The rotor of a drone's outrunner motor needs a shaft. Magnet ring and propeller are both fixed to the rotor's cap, so the shaft carries thrust and keeps things true, but transmits no torque.

Datum is the cap's underside, up positive. The cap is 5.5 mm thick with a 10.97 mm hole. Above it the propeller has a 13.1 mm centring bore, 3 mm deep. Two bearings, 10 x 22 x 6, have their top faces at -3 and -23.5; the shaft must slide through them by hand. Between the upper one and the cap lie a wave washer of 0.25 mm sheet, pressed to a height of 1 mm with 30 N, and a 2 mm spacer. Under the lower one come a 2 mm spacer and a DIN 471 circlip for 10 mm, whose upper face is at -31.5. A fixed floor lies at -34.5.

Thrust pulls upward with 125 N, at up to 4,800 rpm, in pesticide spray. Quantity: 1,600 a year.

Spray and running fits decide this one: stainless 303, turned, then ground on its fitted diameters.

The lower length is 9.99 mm, so it slides through both bearings. The seat in the cap is 11.01 mm, a press fit of 0.04 mm. Being larger than the running length, it lets the shaft enter from above without scraping.

A head 2 mm high and 12.96 mm across sits on top of the cap. It centres the propeller, and thrust pushes the cap against it, so the press fit need not hold 125 N alone. In a plain corner between seat and head, a grinding wheel leaves a rounding, and the cap's sharp-edged hole would catch on it. So the seat has an undercut right below the head, 1 mm wide and 0.2 mm deep, where the wheel runs out. The head then lies flat on the cap, and 4 mm of the seat's length still hold by the press fit.

The circlip groove is 9.6 mm across and 1.1 mm wide. The shaft ends 1.1 mm below it and 0.8 mm above the floor. A 5.5 mm bore, 36 mm deep from below, saves weight. At the groove 49 mm² remains, which 125 N of thrust and the wave washer's 30 N load to 3.2 MPa.

The part in build123d (millimetres):

```python
"""Motor shaft. The cap's underside, the brief's datum, lies at z = 71.5."""

from build123d import *

TOWER_TOP = 68.5
BEARING_W = 6
BEARING_Z = (42, TOWER_TOP - BEARING_W)
CAP_CEILING = 71.5
CAP_TOP = 77
SHAFT_D, SHAFT_END, SHAFT_BORE, SHAFT_HOLLOW = 9.99, 37.8, 5.5, 36  # g5: the shaft slides through both bearings by hand
SHAFT_SEAT_D = 11.01
UNDERCUT_W, UNDERCUT_DEPTH = 1, 0.2  # the grinding wheel runs out here, so that the head lies flat on the cap
SHAFT_HEAD_D = 13
SHAFT_HEAD_H = 2
SPACER_T = 2
CLIP_GROOVE_D = 9.6
CLIP_GROOVE_W = 1.1
CLIP_TOP = BEARING_Z[0] - SPACER_T
LEAD_IN = 0.5
DOWN = (Align.CENTER, Align.CENTER, Align.MAX)
CUT = Mode.SUBTRACT
FLIP = Rot(180, 0, 0)


def half_section(points):
    """A turned piece's outline from (radius, z) points."""
    with BuildSketch(Plane.XZ) as section:
        with BuildLine():
            Polyline(*points, close=True)
        make_face()
    return section.sketch


def bore(d, depth):
    Cylinder(d / 2, depth, align=DOWN, mode=CUT)


r, seat, head, top = SHAFT_D / 2, SHAFT_SEAT_D / 2, SHAFT_HEAD_D / 2 - 0.02, CAP_TOP + SHAFT_HEAD_H  # the head centres the propeller
with BuildPart() as shaft:
    revolve(half_section([(0, SHAFT_END), (r - 0.3, SHAFT_END), (r, SHAFT_END + 0.3), (r, CAP_CEILING), (seat, CAP_CEILING + LEAD_IN), (seat, CAP_TOP - UNDERCUT_W),
                          (seat - UNDERCUT_DEPTH, CAP_TOP - UNDERCUT_W), (seat - UNDERCUT_DEPTH, CAP_TOP), (head, CAP_TOP),
                          (head, top - LEAD_IN), (head - LEAD_IN, top), (0, top)]), Axis.Z)
    with BuildSketch(Plane.XY.offset(CLIP_TOP)):
        Circle(SHAFT_D)
        Circle(CLIP_GROOVE_D / 2, mode=CUT)
    extrude(amount=-CLIP_GROOVE_W, mode=CUT)
    with Locations(Pos(0, 0, SHAFT_END) * FLIP):
        bore(SHAFT_BORE, SHAFT_HOLLOW)
        Cone(SHAFT_BORE / 2, SHAFT_BORE / 2 + LEAD_IN, LEAD_IN, align=DOWN, mode=CUT)

result = shaft.part
```
